Users set a stirrer's speed by turning a potentiometer on its front panel, by hand and often with gloves on. They need something to grip that shows the setting.

- Datum: the panel's outer face. The shaft stands square to it and ends 19.2 mm out.
- Shaft: 6 mm, split, with an 18-tooth knurl on its last 9 mm.
- Round the shaft, a nut 10 mm across flats stands 2 mm out, and a 7 mm bush 5.7 mm out.
- Travel is 300 degrees between the potentiometer's own stops, and turning takes up to 12 N mm.
- The nearest neighbour, a switch frame, begins 41.5 mm from the shaft's axis.
- It should push on without tools or screws and never rub on the panel.
- The front is wiped with 70% ethanol.
- Annual quantity: 4,000.

Pushing on without a screw calls for a bore that grips by itself. Mine is knurled like the shaft, 7 mm deep, and tapers from 6.02 to about 5.9 mm, so it squeezes the split shaft's halves together. The shaft's end meets the bottom of the bore and sets the knob 3 mm off the panel, so that it can't rub.

The knob is 20 mm high, and its grip narrows from 19.5 to 18 mm. At a radius of 9 mm, 12 N mm takes only 12 / 9 = 1.3 N at the fingers. Sixteen flutes, 0.5 mm deep, stop gloves from slipping. A 25.5 mm skirt carries a groove as the pointer, and nearly 30 mm remains to the switch for fingers.

It is moulded in ABS, hollow round a central hub, with most walls about 1.6 to 2.4 mm thick to limit sink marks. Beyond the shaft's end a small pocket leaves 2 mm of plastic at the centre of the top, where there would be 3.8 mm. How ABS bears repeated ethanol is still to be tested.

The pointer groove's floor follows the skirt's slope. An inner end square to that floor would overhang by about 0.13 mm and catch as the mould opens. Mine leans 3 degrees from the knob's axis instead, so that the groove widens towards the knob's top.

CAD program (FreeCAD, mm):

```python
"""Knob. z = 0 is the skirt's rim, 3 mm out from the panel's outer face; z points away from the panel."""

import math

import FreeCAD as App
import Part
from FreeCAD import Vector

SHEET = 0.8
POT_SHAFT = 6
POT_L = 20
POT_TEETH = 18
KNOB_GAP, KNOB_H, KNOB_SKIRT, KNOB_ROOT, KNOB_TIP, FLUTES = 3, 20, 25.5, 19.5, 18, 16
KNOB_SEAT, KNOB_GRIP = POT_L - SHEET - KNOB_GAP, 7
Z = Vector(0, 0, 1)


def turned(*points):
    """A solid of revolution from (r, z) corners; a third number rounds that corner."""
    corners = [Vector(p[0], 0, p[1]) for p in points]
    ends, arcs = [], []
    for n, p in enumerate(points):
        corner = corners[n]
        if len(p) == 2:
            ends.append((corner, corner))
            arcs.append(None)
            continue
        radius = p[2]
        back = (corners[n - 1] - corner).normalize()
        ahead = (corners[(n + 1) % len(corners)] - corner).normalize()
        half = back.getAngle(ahead) / 2
        start = corner + back * (radius / math.tan(half))
        end = corner + ahead * (radius / math.tan(half))
        middle = corner + (back + ahead).normalize() * (radius / math.sin(half) - radius)
        ends.append((start, end))
        arcs.append(Part.Arc(start, middle, end).toShape())
    edges = []
    for n, arc in enumerate(arcs):
        if arc:
            edges.append(arc)
        edges.append(Part.makeLine(ends[n][1], ends[(n + 1) % len(ends)][0]))
    return Part.Face(Part.Wire(edges)).revolve(Vector(0, 0, 0), Z, 360)


def knurl(outside, z):
    """The corners of a potentiometer's knurled shaft."""
    return [App.Rotation(Z, 180 * n / POT_TEETH).multVec(Vector(outside / 2 - 0.3 * (n % 2), 0, z))
            for n in range(2 * POT_TEETH)]


def tapered(corners, height, taper):
    """A knurled shaft that narrows upwards, with a cone rising from each notch."""
    inset = height * math.tan(math.radians(taper))
    up = Vector(0, 0, height)
    faces = [Part.Face(Part.makePolygon(corners + corners[:1]))]
    rim = []
    for n in range(0, len(corners), 2):
        before, crest, after = corners[n - 1], corners[n], corners[n + 1]
        in_1 = Z.cross(crest - before).normalize() * inset
        in_2 = Z.cross(after - crest).normalize() * inset
        start = before + up + in_1
        tip = crest + up + (in_1 + in_2) * (inset ** 2 / (inset ** 2 + in_1.dot(in_2)))
        end = after + up + in_2
        faces.append(Part.Face(Part.makePolygon([before, crest, tip, start, before])))
        faces.append(Part.Face(Part.makePolygon([crest, after, end, tip, crest])))

        # the notch turns back by less than the crest turns
        turn = math.degrees(in_1.getAngle(in_2)) - 360 / POT_TEETH
        faces.append(Part.makeLine(after, end).revolve(after, -Z, turn))
        middle = after + up + App.Rotation(-Z, turn / 2).multVec(in_2)
        following = after + up + App.Rotation(-Z, turn).multVec(in_2)
        rim += [Part.makeLine(start, tip), Part.makeLine(tip, end), Part.Arc(end, middle, following).toShape()]
    faces.append(Part.Face(Part.Wire(rim)))
    shell = Part.makeShell(faces)
    shell.sewShape()
    return Part.makeSolid(shell)


r, root, tip, hub_z = KNOB_SKIRT / 2, KNOB_ROOT / 2, KNOB_TIP / 2, KNOB_SEAT - KNOB_GRIP
roof = KNOB_H - 2
part = turned((r - 2, 0), (r, 0), (r - 0.1, 4, 0.5), (root, 6), (tip, KNOB_H - 1), (tip - 0.9, KNOB_H - 1),
              (tip - 1, KNOB_H, 0.5), (0, KNOB_H), (0, hub_z), (4.6, hub_z), (4.8, roof), (tip - 2.4, roof), (root - 2.2, 4.5), (r - 2.1, 2.5))

# its taper closes the split shaft's halves
part = part.cut(tapered(knurl(POT_SHAFT + 0.02, hub_z), KNOB_GRIP, 0.5))
part = part.cut(Part.makeCylinder(1.2, roof - KNOB_SEAT, Vector(0, 0, KNOB_SEAT)))

flute = Part.makeCylinder(0.9, KNOB_H)
flute.Placement = App.Placement(Vector(root + 0.4, 0, 6), App.Rotation(Vector(0, 1, 0), -3.3))
part = part.cut([flute.rotated(Vector(0, 0, 0), Z, 360 * n / FLUTES) for n in range(FLUTES)])

# the pointer's floor follows the skirt's slope, and its inner end leans 3 degrees from the knob's axis to leave the mould
lean = 2 * math.tan(math.radians(35 + 3))
side = [Vector(-0.4, -1.3, 0), Vector(-0.4, 1.3, 0), Vector(-0.4, 1.3, 2), Vector(-0.4, -1.3 - lean, 2)]
pointer = Part.Face(Part.makePolygon(side + side[:1])).extrude(Vector(0.8, 0, 0))
pointer.Placement = App.Placement(Vector(0, (r + root) / 2 + 0.4, 4.4), App.Rotation(Vector(1, 0, 0), -35))
part = part.cut(pointer)

result = part.removeSplitter()
Part.show(result)
```
